A counterbalanced lifting cart carries two stacks of weights beside its steered rear wheel. Design the weight that lies across both. Three identical ones go on top of each other, so 300 a year, and each must weigh at least 60 kg.

Datum is the steering axis, x rearward. The stacks reach from x = -48 to 156 and from 212 to 387 mm either side of centre. M16 rods rise through them at x = -15, y = ±305 and at x = 90, y = ±260.

On the axis stand a 50 mm column and a bearing cap 104 mm across, with cables beside them. Four M12 screws on a 70 mm radius, at x = ±70 and y = ±70, must be reachable from above. The weights slide in from the rear. The three together have 250 mm of height, and a hood with large round corners closes in at x = 148.

Mass in little height calls for solid steel. Three plates of 80 mm fill 240 of the 250 mm. S235 is the cheapest plate, and flame cutting handles 80 mm without a pattern or mould. The rough edge does no harm under a hood.

The plate is 774 mm wide, as wide as the stacks, and runs from x = -48 to 140, which leaves 8 mm to the hood. Its rear corners have a 160 mm radius to follow the hood's.

A notch open to the front clears the steering. It is 220 mm wide at the mouth and 180 at its floor, which lies at x = 85, 15 mm behind the rearmost screw's centre. Because it opens forward, the plate can slide in from the rear with the column standing.

Four 18 mm holes pass the rods. They are drilled after cutting, for a flame can't make so narrow a hole cleanly through 80 mm. What remains is about 107,900 mm² x 80 mm, or 68 kg.

The model, in OpenSCAD:

```openscad
// Ballast bridge. Its notch leaves the steering column, its cables and the drive unit's screws free.
// Here the steering axis stands at x = 1430, not at 0; x still points rearward.

$fn = 192;

BALLAST_T = 80;
BALLAST_X = [1382, 1586];
BALLAST_HALF = 387;
BALLAST_R = 160;
BRIDGE_REAR = 1570;
BALLAST_RODS = [[1415, 305], [1520, 260]];
STEER_X = 1430;
STEER_SCREW_R = 70;

function unit(v) = v / norm(v);

// The arc of radius r that rounds corner p between its neighbours a and c.
function arc(a, p, c, r) =
    let (
        back = unit(a - p),
        on = unit(c - p),
        half = acos(back * on) / 2,
        centre = p + unit(back + on) * r / sin(half),
        from = p + back * r / tan(half) - centre,
        start = atan2(from.y, from.x),
        sweep = -sign(cross(back, on)) * (180 - 2 * half),
        steps = ceil($fn * abs(sweep) / 360)
    )
    [for (i = [0:steps]) centre + r * [cos(start + sweep * i / steps), sin(start + sweep * i / steps)]];

// A closed outline through [x, y, radius] corners.
module outline(corners) {
    n = len(corners);
    xy = [for (c = corners) [c.x, c.y]];
    polygon([
        for (i = [0:n - 1])
            each arc(xy[(i + n - 1) % n], xy[i], xy[(i + 1) % n], corners[i][2])
    ]);
}

// Circles at these places, for the caller to cut as holes.
module holes(places, diameter) {
    for (p = places)
        translate(p) circle(d = diameter);
}

RODS = [for (s = [-1, 1]) for (p = BALLAST_RODS) [p.x, s * p.y]];

front = BALLAST_X[0];
notch = STEER_X + STEER_SCREW_R + 15;
far = [
    [BRIDGE_REAR, BALLAST_HALF, BALLAST_R],
    [front, BALLAST_HALF, 10],
    [front, 110, 10],
    [notch, 90, 60]
];

module plate() {
    linear_extrude(height = BALLAST_T)
        difference() {
            outline(concat(far, [for (i = [len(far) - 1:-1:0]) [far[i].x, -far[i].y, far[i][2]]]));
            holes(RODS, 18);
        }
}

plate();
```
